The channel of a vibrating parts feeder swings on flat leaf springs at 100 Hz. Wherever a leaf is screwed to a block, something must press it down over its full width, or it will creep and the feeder will go out of tune. There are six such places in a machine, 360 a year.

- Leaves: 44 mm wide; 0.3 mm, 0.6 mm or both together in one joint.
- Seat: the narrowest land under a leaf is 10 mm high. The leaf must start to bend exactly at the land's edge, whichever way it swings.
- Screws: two M4 cap screws, 26 mm apart, 5 mm from the land's edge where the leaf starts to bend.
- Strongest leaf: its end pulls at the joint with a moment of 0.6 N m, reversing at 100 Hz.
- Side covers stand 55 mm apart, and nothing that moves may touch them.
- Indoor air; the leaf's surface must not be nicked.

Two screw heads alone would press the leaf in two spots. A flat bar under them spreads the force, and here it also decides where the leaf begins to bend.

So the bar copies the joint: 44 mm long like the leaf is wide, and 10 mm high like the narrowest land. Leaf and air then meet on the same line on both faces, and the free length stays the same in both directions of swing. The 4.5 mm holes let the bar slip 0.25 mm either way on its screws, so its edge is lined up with the land's before they are tightened. The side covers are left 5.5 mm away at each end.

At 2.5 mm thick the bar is (2.5 / 0.6)³ = 72 times as stiff as the thickest single leaf of the same width, so the leaf bends and the clamp does not. The leaf's moment pries at it with about 600 N mm / 5 mm = 120 N, shared by two M4 screws in 4.5 mm holes.

Mild steel S235 is enough for that. The bars are laser-cut, tumbled so that no burr can notch the leaf, and zinc-plated against rust.

The part in FreeCAD (millimetres):

```python
"""Leaf clamp."""

import FreeCAD as App
import Part
from FreeCAD import Vector

CLEARANCE = {2.5: 2.9, 3: 3.4, 4: 4.5, 5: 5.5, 6: 6.6, 8: 9}


def pair(half, middle=0):
    return middle - half, middle + half


LEAF_CLAMP = Vector(44, 10, 2.5)
LEAF_CLAMP_HOLES = pair(13)


def drill(shape, places, d, depth):
    """Holes that go down from each place."""
    holes = [Part.makeCylinder(d / 2, depth, place, Vector(0, 0, -1)) for place in places]
    return shape.cut(holes)


clamp = Part.makeBox(
    LEAF_CLAMP.x, LEAF_CLAMP.y, LEAF_CLAMP.z, Vector(-LEAF_CLAMP.x / 2, -LEAF_CLAMP.y / 2, 0)
)
clamp = drill(clamp, [Vector(x, 0, LEAF_CLAMP.z) for x in LEAF_CLAMP_HOLES], CLEARANCE[4], LEAF_CLAMP.z)

result = clamp
Part.show(result)
```
